Fitters must be able to read the type and the greatest pressure on a small air cylinder after it has been built into a machine.
1. The free surface is one flat side of the nickel-plated body, 45.5 mm long and 12.5 mm high. Beyond its long edges the body is bevelled or rounded, and nothing should reach over them.
2. Two short lines of text are enough.
3. It meets coolant mist, grease from fitters' hands, and -10 to 70 °C.
4. The side may lie against another machine part, so the marking should add no more than 0.2 mm.
5. 5,000 a year, in several type texts over time.

The text changes between types while the body doesn't, so a printed sticker suits better than engraving each body. Polyester film stands up to oil, damp and 70 °C, where paper would soften.

The film is 0.1 mm thick, half of what is allowed. At 26 x 6 mm it has room for two lines of text and stays inside the 45.5 x 12.5 mm flat, so no edge has to bend over a bevel.

The corners are rounded to 0.8 mm, because a sharp corner is the first place to lift when the body is wiped. A steel-rule die cuts the outline from self-adhesive stock, and one die serves every text. How well the adhesive holds in coolant mist is to be tested.

The model, in CadQuery:

```python
"""Label."""

import cadquery as cq

LABEL_L, LABEL_W, LABEL_T, LABEL_R = 26, 6, 0.1, 0.8

result = (
    cq.Workplane("XY")
    .rect(LABEL_L, LABEL_W)
    .extrude(LABEL_T)
    .edges("|Z")
    .fillet(LABEL_R)
)
```
